If a lift overruns its lower end, its carriage lands on two polyurethane buffers. Design what carries one buffer.

Datum is the column's seat face, at the height of the buffer's foot. The carriage is a plate whose lower edge lies 26 to 38 mm in front of that face, and the buffer must meet the middle of it. The buffer is 12 mm across and 20 high, with an M5 stud 8 mm long, and pushes with up to 900 N. The column offers two M5 threads, 10 mm deep, 14 and 24 mm below the datum height and straight below the buffer. A rail ends 3 mm above that height. There is 14 mm free on either side and 40 mm to the front. Fitting is from the front only. 200 a year.

The buffer stands 32 mm in front of the column, so 900 N tips the block with 28.8 N m. It turns about its lower edge, 30 mm down, where the screws have levers of 16 and 6 mm. The upper one carries 28.8 × 16 / (16² + 6²) = 1.6 kN, which an M5 screw takes.

A solid 6061 block, 20 mm wide, 30 high and 38 deep, is stiffer than a bent angle and quick to mill. It ends level with the carriage's front.

The screws go in from the front through 9 mm counterbores, 22 mm deep. That leaves 16 mm under the heads, so M5 × 25 screws reach 9 mm into the column. The buffer's thread is 10.5 mm deep and just opens into the upper counterbore. The 8 mm stud ends 1.5 mm above it.

The part in build123d (millimetres):

```python
"""Stop block. Its seat on the column is y = 155 and its front looks toward -y; the buffer's foot is at z = 727, with z up."""

import math
from functools import cache
from build123d import *

STROKE = 500
CLEARANCE = {2: 2.4, 2.5: 2.9, 3: 3.4, 4: 4.5, 5: 5.5, 6: 6.6, 8: 9}
COUNTERBORE = {2: 4.4, 2.5: 5.2, 3: 6.2, 4: 7.6, 5: 9.5, 6: 11, 8: 14}
ADD = Mode.ADD
CUT = Mode.SUBTRACT
X, Y, Z = Vector(1, 0, 0), Vector(0, 1, 0), Vector(0, 0, 1)
WAYS = {"X": X, "Y": Y, "Z": Z}


def across(axis, at):
    """The sketch plane square to an axis; its coordinates are the other two, in the order x, y, z."""
    return {"X": Plane.YZ.offset(at), "Y": Plane.XZ.offset(-at), "Z": Plane.XY.offset(at)}[axis]


def rectangle(u0, u1, v0, v1, r=0):
    return [(u0, v0, r), (u1, v0, r), (u1, v1, r), (u0, v1, r)]


def joined(corners):
    """The face inside corners given as (start, middle of the arc or None, end)."""
    edges = []
    for (a, middle, b), after in zip(corners, corners[1:] + corners[:1]):
        if (b - a).length > 1e-6:
            edges.append(Edge.make_three_point_arc(a, middle, b) if middle is not None else Edge.make_line(a, b))
        if (after[0] - b).length > 1e-6:
            edges.append(Edge.make_line(b, after[0]))
    return Face(Wire(edges))


def outline(points):
    """A face through corners (u, v) or (u, v, radius)."""
    corners = []
    for before, here, after in zip(points[-1:] + points[:-1], points, points[1:] + points[:1]):
        p, r = Vector(*here[:2]), here[2] if len(here) > 2 else 0
        a, b = (Vector(*before[:2]) - p).normalized(), (Vector(*after[:2]) - p).normalized()
        half = math.radians(a.get_angle(b)) / 2
        run = r / math.tan(half) if r > 0 else -r
        corners.append((p + a * run, p + (a + b).normalized() * (r / math.sin(half) - r) if r > 0 else None, p + b * run))
    return joined(corners)


def prism(axis, start, end, shape, mode=ADD):
    """Sketches a shape square to an axis and extrudes it from start to end."""
    with BuildSketch(across(axis, start)) as sketch:
        add(outline(shape) if isinstance(shape, list) else shape)
    extrude(sketch.sketch, amount=end - start, dir=WAYS[axis], mode=mode)


def spots(face, at, points):
    """Places for holes and screws on a face that looks along "+X", "-Z" and so on; each has its z out of the face."""
    out = WAYS[face[1]] * (1 if face[0] == "+" else -1)
    return [Plane(across(face[1], at).from_local_coords(p[:2]), z_dir=out).location for p in points]


def hole(places, profile):
    tool = Solid.revolve(Plane.XZ * outline([(0, profile[0][1]), *profile, (0, profile[-1][1])]), 360, Axis.Z)
    add([p * tool for p in places], mode=CUT)


def drill(places, d, depth, above=0):
    hole(places, [(d / 2, above), (d / 2, -depth)])


def counterbore(places, m, seat, depth, d=None):
    d = d or COUNTERBORE[m]
    hole(places, [(d / 2, 0), (d / 2, -seat), (CLEARANCE[m] / 2, -seat), (CLEARANCE[m] / 2, -depth)])


LEDGE_Y = 157
RAW_LEDGE = LEDGE_Y - 2
BLOCK_H = 28
SLIDER_T, SLIDER_Z = 12, (1255, 1490)
SLIDER_BACK = LEDGE_Y - BLOCK_H
BUFFER_H, BUFFER_AT, OVERTRAVEL = 20, (35, 123), 8  # the controller keeps to the stroke; 2 mm beyond it a limit switch stops the drive, and at OVERTRAVEL the buffers begin
STOP_TOP, STOP_H = SLIDER_Z[0] - STROKE - OVERTRAVEL - BUFFER_H, 30
STOP_BOLTS = [(BUFFER_AT[0], STOP_TOP - z) for z in (14, 24)]


@cache
def make_stop_block():
    with BuildPart() as block:
        prism("Z", STOP_TOP - STOP_H, STOP_TOP, rectangle(-10, 10, SLIDER_BACK - SLIDER_T, RAW_LEDGE))
        counterbore(spots("-Y", SLIDER_BACK - SLIDER_T, [(0, z) for x, z in STOP_BOLTS]), 5, 22, RAW_LEDGE - SLIDER_BACK + SLIDER_T, d=9)
        drill(spots("+Z", STOP_TOP, [(0, BUFFER_AT[1])]), 5, 10.5)
    return block.part


result = make_stop_block()
```
